A passive robot wheel, 100 mm across, consists of two plastic rows of rollers side by side. The part joins the rows and lets them turn on a fixed axle. Axial sizes in mm from the wheel's middle plane.

- Rows: middle planes at ±9.5, bore 21.2. Their inner faces lie at ±5, each with a recess for this part, 48 across and down to ±6.5. Each is held by three M4 x 16 screws on a 33 mm circle, driven from its own side. The screws' steel sleeves bear on this part at ±6.5, and about 9 mm of each screw is left for it.
- The second row's screws are turned 60 degrees from the first's, which staggers the rollers.
- Axle: 8 mm journal, for two sealed flanged bearings of 8 x 16 x 5, flange 18 x 1.1. Their outward faces lie at ±13.6.
- Load: 57 N upward, on either row; about 135 rpm; dusty floors.
- 600 a year.

Everything here is round about one axis, so it is turned from 6061 bar in two chuckings, and the screw holes follow.

Flanged bearings stop against the ends of the part. The bore then needs no shoulders and runs straight through at 15.99 mm, which keeps both bearings in line. It is a press fit, because here the outer rings turn under the load.

The body is 25 mm long and 21 mm across, which centres the rows with 0.1 mm of play a side and leaves a 2.5 mm wall round the bearings. The bearings' middles are 22.2 mm apart, outside both rows' middle planes, so a load on one row never overhangs: the nearer bearing takes 57 × 20.6/22.2 = 53 N.

A flange 44 mm across and 13 mm thick fills the space between the rows. Six M4 threads go right through it, three for each row. The 9 mm of screw ends inside, so neither row's screws reach the other.

The part in build123d (millimetres):

```python
"""Omni hub."""

from math import cos, radians, sin
from build123d import *

LEAD = 0.5  # lead-in chamfer
ROW_X = (125, 144)  # like the hub's and flange's places below, from the robot's middle plane; the wheel's own lies at 134.5
PLATE_T = 4.5
RECESS_DEPTH = 1.5
PLATE_PCD = 33
OMNI_HUB_D, OMNI_HUB_X, OMNI_HUB_END, OMNI_FLANGE_D = 21, 122, 147, 44
OMNI_FLANGE_X = (ROW_X[0] + PLATE_T - RECESS_DEPTH, ROW_X[1] - PLATE_T + RECESS_DEPTH)
OMNI_BORE = 15.99


def polar(pcd, count, start=0):
    return [(pcd / 2 * cos(radians(start + k * 360 / count)), pcd / 2 * sin(radians(start + k * 360 / count))) for k in range(count)]


PLATE_HOLES = polar(PLATE_PCD, 6)


def section(points):
    """A half section of (radius, height) corners, to be revolved about z."""
    with BuildSketch(Plane.XZ) as sketch:
        with BuildLine():
            Polyline(*points, close=True)
        make_face()
    return sketch.sketch


def omni_hub_profile():
    """Outside, then inside, each from the end away from the robot; z = 0 is the end next to the robot, 12.5 from the wheel's middle plane."""
    end, (near_face, far_face) = OMNI_HUB_END - OMNI_HUB_X, (x - OMNI_HUB_X for x in OMNI_FLANGE_X)
    r, flange, bore = OMNI_HUB_D / 2, OMNI_FLANGE_D / 2, OMNI_BORE / 2
    outside = [(r - LEAD, end), (r, end - LEAD), (r, far_face), (flange - LEAD, far_face), (flange, far_face - LEAD),
               (flange, near_face + LEAD), (flange - LEAD, near_face), (r, near_face), (r, LEAD), (r - LEAD, 0)]
    return outside, [(bore + 0.3, end), (bore, end - 0.3), (bore, 0.3), (bore + 0.3, 0)]


outside, inside = omni_hub_profile()
with BuildPart() as hub:
    revolve(section(outside + inside[::-1]), Axis.Z)
    with Locations(*PLATE_HOLES):
        Hole(4 / 2)  # M4

result = hub.part
```
